Design the bridge that holds down motor and cell in a small vacuum's head and carries its three circuit boards. Datum: the motor's upper end face on its axis; z up, face toward -y.

- Motor: can 20.1, 15.1 over flats facing ±x; rear boss 9.9 x 2.3; terminals at y = ±6.63, 3 high.
- Chassis bosses, 4.5 across: x = ±16, tops at z = -17.95.
- Cell: 14.5 across, along x, axis at y = 19.5, z = -11.55, under a 22 x 8 foam pad squeezed to 1.35. It pushes 95 N in a fall.
- Main board: 44 x 24 x 1, underside at z = 5.45, holes at x = ±10.5. It must fit one way only.
- Port board: 34 wide, 1 thick, top at z = 10.6, holes at x = ±14, y = 18.5. Its USB socket's slot in the shell is open below and needs closing.
- Eye board: 40 x 10 x 1, upright, front at y = -22.2, lower edge at z = -4.15.
- Shell, lowered on last: a rib 15 long and 1 thick, along x at y = 27.5 with its lower edge at z = 1.7, backs the bridge against the cell's push. A hood with its underside at z = 6.2 comes down over the eye board.

Screws are 2 x 8. 200,000 a year.

Gathering the boards on one bridge lets every lead be plugged in the open, before the shell goes on. It is an ABS injection moulding, parted at a 1.6 mm plate.

Below the plate, a collar 2.5 mm deep fits the motor's flat-sided can, with an opening for the rear boss and terminals. Two hollow legs reach down to the chassis bosses; their screws sink into wells and leave 1.4 mm of plastic under the heads. A hollow tray presses the foam pad on the cell. Behind it the plate runs on under the shell's rib, which in a fall takes 95 x 19.5 / 27.5 = 67 N of the cell's push and leaves 28 N to the legs' screws.

Above the plate stand four pilot-holed posts for the main and port boards. Two pegs at x = -4, y = ±9.7 support the main board's edges and pass through it. Being off the middle, they let it go on only one way.

The eye board needs no screws. It slides down into two slotted rails that lap its ends by 1.2 mm, and the shell's hood keeps it from rising out of them. At the rear, a thin upright tab fills the shell's slot under the USB socket.

The part in build123d (millimetres):

```python
"""Motor retainer."""

from math import radians, tan
from build123d import *

BRISTLE_OUT = 3
CUP_H = 22
GAP_H = 4.2  # exhaust gap
RIM_H = 2.6  # black rim of the deck
BAND_H = 18.2
CUP_Z = BRISTLE_OUT
DECK_Z = CUP_Z + CUP_H
BAND_Z = DECK_Z + GAP_H + RIM_H
HEAD_Z = BAND_Z + BAND_H  # datum of the dome and of all that is fixed in it
WALL = 1.6
THIN = 1.2  # inner walls
RIB = 1.0
DRAFT = 1.0
BORE_DRAFT = 0.6  # bores, bosses and ribs
PLAY = 0.1
FIT = 0.15  # a side, where one moulding sits in another
LEAD_IN = 0.3
PILOT_D, BOSS_D, CLEAR_D, WELL_D = 1.65, 4.5, 2.2, 4.4
SCREW_FLOOR = 1.4  # plastic under a head
BOSS_SEAT = 0.8  # a boss pilots this deep in its post
BELL_H = 4
LEG_X, LEG_BOSS_H, LEG_D = 16, 8, 7.2  # retainer's screws
NOTCH_Y = 26
PORT_FLARE = 10  # the socket's slot in its back wall opens downward
COLLAR_LEAD = 0.5
MOTOR_D = 20.1
MOTOR_FLATS = 15.1
MOTOR_L = 25
TERMINAL_R = 6.63
REAR_BOSS_D = 9.9
WASHER_SET = 1.35
WASHER_SEAT = 0.4
CELL_D = 14.5
CELL_Y = 19.5
CELL_Z = 45
PAD_L = 22
PAD_W = 8
PAD_R = 2
PAD_SET = 1.35
PLATE_L, PLATE_Y, TAIL_L, TAIL_Y, CAP_COLLAR_H = 42, (-20.5, 13), 34, 28.5, 2.5
RESTS, REST_D, REST_PEG_D = ((-4, -9.7), (-4, 9.7)), 2.8, 1.6  # pegs off the middle: the main board goes on one way only
RAIL_LAP, RAIL_TOP = 1.2, 4  # slotted rails for the eye board's ends
BOARD_T = 1.0
MAIN_SCREW_X = 10.5
MAIN_TOP = 63
PORT_SCREW = (14, 18.5)
PORT_Z = 18.8
EYE_BOARD_L, EYE_BOARD_W, EYE_BOARD_Y, EYE_BOARD_Z = 40, 10, -22.2, 7.4
USB_W = 8.94
USB_H = 3.26
USB_L = 6.8
MOTOR_Z = DECK_Z + BELL_H + WALL - WASHER_SEAT + WASHER_SET
RETAINER_Z = MOTOR_Z + MOTOR_L
USB_Y = NOTCH_Y - 0.05 - USB_L / 2
PORT_FRONT = NOTCH_Y - THIN - 0.05
PORT_TOP = PORT_Z - USB_H / 2
LEG_TOP = BELL_H + WALL + LEG_BOSS_H
TRAY_DEEP = RETAINER_Z - (CELL_Z + CELL_D / 2 + PAD_SET)
UP = (Align.CENTER, Align.CENTER, Align.MIN)


def lean(height, angle=DRAFT):
    return height * tan(radians(angle))


def mirrored(x, y):
    return (-x, y), (x, y)


def outline(plane, *corners):
    """A sketch through the corners (u, v), rounded where a third number gives a radius."""
    with BuildSketch(plane) as sketch:
        Polygon(*[corner[:2] for corner in corners], align=None)
        for u, v, radius in (corner for corner in corners if len(corner) == 3):
            fillet(sketch.vertices().sort_by_distance((u, v, 0))[0], radius)
    return sketch.sketch


def pin(d, start, end, draft=BORE_DRAFT, mode=Mode.ADD):
    """A round boss or hole along z: d across at start, and wider by its draft toward end (narrower, if negative)."""
    radii = d / 2, d / 2 + lean(abs(end - start), draft)
    with Locations((0, 0, min(start, end))):
        if draft:
            Cone(*(radii if end > start else radii[::-1]), abs(end - start), align=UP, mode=mode)
        else:
            Cylinder(d / 2, abs(end - start), align=UP, mode=mode)


def hole(d, mouth, end, draft=0):
    """A hole along z with a lead-in at its mouth."""
    pin(d, mouth, end, draft, Mode.SUBTRACT)
    pin(d + 2 * LEAD_IN, mouth, mouth + (2 if end > mouth else -2) * LEAD_IN, -45, Mode.SUBTRACT)


def block(length, width, start, end, draft=BORE_DRAFT, radius=0, at=(0, 0)):
    """A drafted block along z: length x width at start, and smaller toward end (larger, if the draft is negative)."""
    with BuildPart() as solid:
        for z, less in ((start, 0), (end, lean(abs(end - start), draft))):
            with BuildSketch(Plane.XY.offset(z)), Locations(at):
                if radius:
                    RectangleRounded(length - 2 * less, width - 2 * less, radius - less)
                else:
                    Rectangle(length - 2 * less, width - 2 * less)
        loft(ruled=True)
    return solid.part


def motor_plan(grow, z):
    """The flat-sided outline of the motor's can, grown all round."""
    with BuildSketch(Plane.XY.offset(z)) as plan:
        Circle(MOTOR_D / 2 + grow)
        Rectangle(MOTOR_FLATS + 2 * grow, 2 * MOTOR_D, mode=Mode.INTERSECT)
    return plan.sketch


def port_slot(grow, front, back, foot):
    """The USB-C receptacle's outline, grown all round and flared down to foot, from y = back to y = front."""
    half = USB_W / 2 + grow
    with BuildPart() as slot:
        with BuildSketch(Plane.XZ.offset(-front)):
            with Locations((0, PORT_Z)):
                SlotOverall(2 * half, USB_H + 2 * grow)
            Polygon(*mirrored(half + lean(PORT_Z - foot, PORT_FLARE), foot), *mirrored(half, PORT_Z)[::-1], align=None)
        extrude(amount=front - back)
    return slot.part


def eye_slot():
    """The room of the eye board between its rails, in the retainer's coordinates."""
    floor = HEAD_Z + EYE_BOARD_Z - EYE_BOARD_W / 2 - RETAINER_Z
    return block(EYE_BOARD_L + 2 * PLAY, BOARD_T + PLAY, floor, RAIL_TOP, -BORE_DRAFT, at=(0, EYE_BOARD_Y + BOARD_T / 2))


leg_end, head = DECK_Z + LEG_TOP - RETAINER_Z, HEAD_Z - RETAINER_Z
board_z, port_z = MAIN_TOP - BOARD_T - RETAINER_Z, head + PORT_TOP - BOARD_T
rail_l, rail_w, rail_y = RAIL_LAP + 2 * PLAY + THIN, BOARD_T + 2 * (PLAY + THIN), EYE_BOARD_Y + BOARD_T / 2
with BuildPart() as filler:  # closes the dome's slot under the USB socket
    add(port_slot(0, NOTCH_Y + 1, PORT_FRONT - 1, -head))
    add(block(TAIL_L, RIB, PORT_TOP + COLLAR_LEAD, WALL / 2 - head, -BORE_DRAFT, at=(0, USB_Y + (USB_L - RIB) / 2)), mode=Mode.INTERSECT)
    with BuildSketch(Plane.XZ.offset(-NOTCH_Y - 1)), Locations((0, PORT_Z)):
        SlotOverall(USB_W + 2 * PLAY, USB_H + 2 * PLAY)
    extrude(amount=3, mode=Mode.SUBTRACT)
with BuildPart() as retainer:
    front, rear = PLATE_Y
    extrude(outline(Plane.XY, *mirrored(PLATE_L / 2, front), (PLATE_L / 2, rear, 2), (TAIL_L / 2, rear, 1), (TAIL_L / 2, TAIL_Y, 2.5),
                    (-TAIL_L / 2, TAIL_Y, 2.5), (-TAIL_L / 2, rear, 1), (-PLATE_L / 2, rear, 2)), WALL)
    extrude(motor_plan(FIT + THIN, 0), -CAP_COLLAR_H)
    extrude(motor_plan(FIT, 0), -CAP_COLLAR_H, mode=Mode.SUBTRACT)
    chamfer(retainer.faces().sort_by(Axis.Z)[0].inner_wires()[0].edges(), LEAD_IN)
    with BuildSketch():  # opening for the rear bearing and the terminals
        Circle(REAR_BOSS_D / 2 + LEAD_IN)
        SlotOverall(2 * TERMINAL_R + 4, 4, rotation=90)
    extrude(amount=WALL, mode=Mode.SUBTRACT)
    # tray that presses on the cell
    add(block(PAD_L, PAD_W, -TRAY_DEEP, 0, -DRAFT, radius=PAD_R, at=(0, CELL_Y)))
    add(block(PAD_L - 2 * THIN, PAD_W - 2 * THIN, THIN - TRAY_DEEP, WALL, -DRAFT, radius=PAD_R - THIN, at=(0, CELL_Y)), mode=Mode.SUBTRACT)
    for at in mirrored(MAIN_SCREW_X, 0):  # the board's screws end in a web between collar and leg
        add(block(BOSS_D, BOSS_D, 0, -CAP_COLLAR_H, at=at))
    with Locations(*mirrored(LEG_X, 0)):
        pin(LEG_D, 0, leg_end - BOSS_SEAT, -BORE_DRAFT)
        pin(WELL_D, leg_end + SCREW_FLOOR, WALL, mode=Mode.SUBTRACT)
        pin(CLEAR_D, leg_end, leg_end + SCREW_FLOOR, 0, Mode.SUBTRACT)
        hole(BOSS_D + 2 * FIT, leg_end - BOSS_SEAT, leg_end)
    with Locations(*mirrored(MAIN_SCREW_X, 0)):
        pin(BOSS_D, board_z, WALL)
        hole(PILOT_D, board_z, -CAP_COLLAR_H, -BORE_DRAFT)
    with Locations(*RESTS):
        pin(REST_D, board_z, WALL)
        pin(REST_PEG_D, board_z, board_z + BOARD_T, 0)
        pin(REST_PEG_D, board_z + BOARD_T, board_z + BOARD_T + 2 * LEAD_IN, -30)
    with Locations(*mirrored(*PORT_SCREW)):
        pin(BOSS_D, port_z, WALL)
        hole(PILOT_D, port_z, WALL, -BORE_DRAFT)
    with Locations((0, 0, head)):
        add(filler.part)
    for at in mirrored(EYE_BOARD_L / 2 - RAIL_LAP + rail_l / 2, rail_y):
        add(block(rail_l, rail_w, 0, RAIL_TOP, at=at))
        add(block(rail_l, rail_w, 0, head + EYE_BOARD_Z - EYE_BOARD_W / 2 - THIN, at=at))
    add(eye_slot(), mode=Mode.SUBTRACT)
    add(block(EYE_BOARD_L + 4 * LEAD_IN, BOARD_T + 4 * LEAD_IN, RAIL_TOP, RAIL_TOP - 1, 30, at=(0, rail_y)), mode=Mode.SUBTRACT)

result = retainer.part
```
